We need the body that holds a small brushless motor and its two-stage planetary gearbox in line. It stands still inside a tube of 47.2 mm bore that turns round it. Distances run from its cable end; the length is 146 mm.

- Rear mount: 42.56 mm spigot, 0 to 13 mm.
- Plastic bearing shield: 42.6 mm rim, must stop at 19 mm.
- Stator: 41.45 mm, 41 to 71 mm, bonded; goes in from the cable end.
- Front bearing shield: 41.06 mm rim, 76 to 80 mm, then 39.5 mm to 83 mm; also from the cable end.
- Ring gear: 41.56 mm, 86.5 to 128.5 mm, from the other end.
- Gear cover: 42.41 mm from 129 mm, 42.56 mm over the last 7 mm, with a flange on the end face.

Reaction torque is 2.8 N m, ring gear to rear mount. The body may reach 100 °C. Volume is 50,000 a year.

Everything here must share one axis, so I bore a single length of drawn steel tube, 45 mm outside with a 2.5 mm wall, and zinc-plate it. It clears the turning tube by 1.1 mm.

Aluminium would be lighter, but over 80 °C of heating it grows 80 × 11.5e-6 × 41.5 = 0.04 mm more than the steel ring gear. That would take most of the 0.06 mm press fit.

The bores step down from both ends toward a 40 mm land between 80 and 86.5 mm. The front shield stops on one side of the land and the ring gear on the other. From the cable end the seats are 42.5, 41.5 and 41 mm, so each piece passes the earlier seats freely. A 15° cone leads the front shield into its seat. The cover end has 42.35 and 42.5 mm bands joined by a 5° cone. The thinnest wall is 1.25 mm, at the mouths.

The model, in FreeCAD:

```python
"""Motor housing."""

import math
import FreeCAD as App
import Part
from FreeCAD import Vector

STEP = 0.15  # between two seats in line: the inner piece or band passes the outer seat freely
LEAD, EDGE, RAMP = 0.5, 0.2, 5  # lead-in chamfer; the same at a narrow ledge; degrees of a cone between two seats
HOUSING_X, HOUSING_L, HOUSING_D, HOUSING_WALL = 46, 146, 45, 2.5
MOUTH_SEAT, CORE_SEAT, SHIELD_SEAT = 42.5, 41.5, 41  # stepped bore
SHIELD_X = 59
SHIELD_L = 6
FRONT_BEARING_X = 121
FRONT_WALL = 3
GEARBOX_X = 129
RING_X, RING_L = 132.5, 42
COVER_L = 17
COVER_STROKE = 7  # both bands grip over this last way only: the second stage is in mesh by then


def ramp_length(d1, d2, angle):
    """The length of a cone between two diameters, at an angle to the axis."""
    return abs(d1 - d2) / 2 / math.tan(math.radians(angle))


ledge, cone, ring = (x - HOUSING_X for x in (SHIELD_X + SHIELD_L, FRONT_BEARING_X, RING_X))
band = HOUSING_L - COVER_L + COVER_STROKE
shield_end = GEARBOX_X - FRONT_WALL - HOUSING_X
ring_end = ring + RING_L
bore = HOUSING_D - 2 * HOUSING_WALL
band_bore = MOUTH_SEAT - STEP

# half section as (diameter, z): up the bore, then down the outside
section = [
    (MOUTH_SEAT + 2 * LEAD, 0),
    (MOUTH_SEAT, LEAD),
    (MOUTH_SEAT, ledge),
    (CORE_SEAT + 2 * EDGE, ledge),
    (CORE_SEAT, ledge + EDGE),
    (CORE_SEAT, cone),
    (SHIELD_SEAT, cone + ramp_length(CORE_SEAT, SHIELD_SEAT, 3 * RAMP)),  # leads the front shield in
    (SHIELD_SEAT, shield_end),
    (bore, shield_end),
    (bore, ring),
    (CORE_SEAT, ring),
    (CORE_SEAT, ring_end - EDGE),
    (CORE_SEAT + 2 * EDGE, ring_end),
    (band_bore, ring_end),
    (band_bore, band - ramp_length(MOUTH_SEAT, band_bore, RAMP)),
    (MOUTH_SEAT, band),
    (MOUTH_SEAT, HOUSING_L - LEAD),
    (MOUTH_SEAT + 2 * LEAD, HOUSING_L),
    (HOUSING_D, HOUSING_L),
    (HOUSING_D, 0),
]
points = [Vector(d / 2, 0, z) for d, z in section]
half = Part.Face(Part.makePolygon(points + points[:1]))
housing = half.revolve(Vector(0, 0, 0), Vector(0, 0, 1), 360)

result = housing
Part.show(result)
```
